The tray is the base of a 20 kg operating console, 412 x 600 mm, used in rain; 40 a year. Datum: middle of the rear wall's outer face, at the floor's underside; x forward, z up.

- Frame screws M6 from below: x 80 and 230, y ±120.
- Panel posts M4: x 38 and 203, y ±275.
- Recorder under the floor: M4 at x 298, y ±150; M20 gland at x 273, y 0.
- Hinges behind the rear wall: M4 at z 102.5, y ±245 and ±271. Their cranks, 12 mm wide, pass forward at y ±258 above z 115.
- Lid latch: 7 mm strike plate in the front wall, z 11.5.
- Beam for the lid's 250 N gas stay: M5 at x 54 and 188, y 250.
- Leads: 32 mm grommet at x 158, y -32.

The underside of the shut lid's roof is at z 144.5. Water must not drip on the recorder or on the cabinet below, x 166 to 376.

I fold the tray from one blank of 2 mm DC01 steel: floor and four walls. The corners are welded and the whole is powder coated against rain. The edges are brushed on the flat blank, because the folded box is too large to tumble.

The rear wall is 134.5 mm high, enough for the hinge screws and still below the lid's roof. Two 14 mm notches let the hinge cranks through. The front wall is only 19.5 mm high, so the operator's hands clear it, yet it takes the latch's strike plate in a reamed hole. The side walls slope between the two and brace the rear wall where the lid hangs.

The other fixings are plain holes in the flat blank. The four frame holes are 8.7 mm, for pressed-in M6 nuts, because the frame screws come from below.

Rain that gets in leaves through an 8 mm hole in each corner, at x 18 and 394, clear of recorder and cabinet.

The part in FreeCAD (millimetres):

```python
"""Console tray. Its four corner seams are TIG welded before the powder coat; they are drawn open, as folded.

Drawn where it stands on its frame: the brief's datum lies at x 162, y 0, z 975.5 here, with the same directions.
"""

import FreeCAD as App
import Part
from FreeCAD import Vector

UP = Vector(0, 0, 1)
CLEAR = {2: 2.4, 2.5: 2.9, 3: 3.4, 4: 4.5, 5: 5.5, 6: 6.6, 8: 9}


def bore(at, way, d, depth):
    """The tool for a through hole that starts at a point of the sheet's face."""
    way = Vector(*way)
    return Part.makeCylinder(d / 2, depth + 1.3, Vector(*at) - way, way)


def passing(at, way, d, depth):
    """Clearance hole for a screw of size d."""
    return bore(at, way, CLEAR[d], depth)


def leg(plane, points, thickness):
    corners = [Vector(u, v, 0) for u, v in points]
    solid = Part.Face(Part.makePolygon(corners + corners[:1])).extrude(Vector(0, 0, thickness))
    solid.Placement = plane
    return solid


def bend(edge, x0, x1, t):
    """A square bend of inside radius t along the x of the plane edge, whose y points off the sheet."""
    corners = [Vector(x0, 0, 0), Vector(x1, 0, 0), Vector(x1, 0, t), Vector(x0, 0, t)]
    end = Part.Face(Part.makePolygon(corners + corners[:1]))
    solid = end.revolve(Vector(0, 0, 2 * t), Vector(1, 0, 0), 90)
    solid.Placement = edge
    return solid


def next_leg(edge, t):
    return edge * App.Placement(Vector(0, 2 * t, 2 * t), App.Rotation(Vector(1, 0, 0), 90))


def edge_at(x, y, turn=0):
    return App.Placement(Vector(x, y, TRAY_Z), App.Rotation(UP, turn))


TUBE_D = 25
SHELF_Z = 474
DESK_Z = 963
SEAT_BOLT_Y = 120
SEAT_TUBES = [(361, SHELF_Z), (485, SHELF_Z), (242, DESK_Z), (392, DESK_Z)]
WAY_SIZES = (32, 16)
SHEET = 2
TRAY_X, TRAY_Z, TRAY_HALF, TRAY_BACK, TRAY_LIP = (162, 574), DESK_Z + TUBE_D / 2, 300, 1110, 995
HINGE_AT = (156, 1096)
HINGE_Y = 258
LATCH_Z = 987
STAY_Y = 250
STAY_LOW_X = 216
BEAM_BOLTS = [(STAY_LOW_X, STAY_Y), (350, STAY_Y)]
POSTS = [(x, y) for x in (200, 365) for y in (-275, 275)]
TRAY_WAY = (320, -32)
RECORDER_WAY = (435, 0)
RECORDER_BOLTS = [(460, -150), (460, 150)]
RECORDER_GLAND, DRAIN_D, DRAINS = (20, 16), 8, [(x, y) for x in (180, 556) for y in (-285, 285)]  # rain leaves the tray at its corners, clear of recorder and cabinet
HINGE_WALL_BOLTS = [(y + s * 13, HINGE_AT[1] - 18) for y in (-HINGE_Y, HINGE_Y) for s in (-1, 1)]
DESK_BOLTS = [(x, y) for x, _ in SEAT_TUBES[2:] for y in (-SEAT_BOLT_Y, SEAT_BOLT_Y)]
KEEPER_SEAT = bore((TRAY_X[1], 0, LATCH_Z), (-1, 0, 0), 7, SHEET)

t = SHEET
x0, x1, half, start = TRAY_X[0] + 2 * t, TRAY_X[1] - 2 * t, TRAY_HALF - 2 * t, TRAY_Z + 2 * t
tall, short = TRAY_BACK - start, TRAY_LIP - start
floor = Part.makeBox(x1 - x0, 2 * half, t, Vector(x0, -half, TRAY_Z))

notch = HINGE_AT[1] - 7 - start
rim = [q for y in (HINGE_Y, -HINGE_Y) for q in ((y + 7, tall), (y + 7, notch), (y - 7, notch), (y - 7, tall))]
back = edge_at(x0, 0, 90)
front = edge_at(x1, 0, -90)
folds = [
    bend(back, 1 - half, half - 1, t),
    leg(next_leg(back, t),
        [(1 - half, 0), (half - 1, 0), (half + 1.5, 3), (half + 1.5, tall), *rim, (-half - 1.5, tall), (-half - 1.5, 3)], t),
    bend(front, 1 - half, half - 1, t),
    leg(next_leg(front, t),
        [(1 - half, 0), (half - 1, 0), (half + 1.5, 3), (half + 1.5, short), (-half - 1.5, short), (-half - 1.5, 3)], t),
]
for s in (-1, 1):
    side = edge_at(0, s * half, 90 - s * 90)
    folds.append(bend(side, *sorted((s * (x0 + 1), s * (x1 - 1))), t))
    folds.append(leg(next_leg(side, t), [(s * x, v) for x, v in (
        (x0 + 1, 0), (x1 - 1, 0), (x1 + 1.5, 3), (x1 + 1.5, short), (x0 - 1.5, tall), (x0 - 1.5, 3))], t))
tray = floor.fuse(folds).removeSplitter()

holes = [passing((*q, TRAY_Z), UP, 4, t) for q in POSTS + RECORDER_BOLTS]
holes += [bore((*q, TRAY_Z), UP, 8.7, t) for q in DESK_BOLTS]
holes += [bore((*TRAY_WAY, TRAY_Z), UP, WAY_SIZES[0], t), bore((*RECORDER_WAY, TRAY_Z), UP, RECORDER_GLAND[0] + 0.4, t), KEEPER_SEAT]
holes += [bore((*q, TRAY_Z), UP, DRAIN_D, t) for q in DRAINS]
holes += [passing((TRAY_X[0], *q), (1, 0, 0), 4, t) for q in HINGE_WALL_BOLTS]
holes += [passing((*q, TRAY_Z), UP, 5, t) for q in BEAM_BOLTS]

result = tray.cut(holes)
Part.show(result)
```
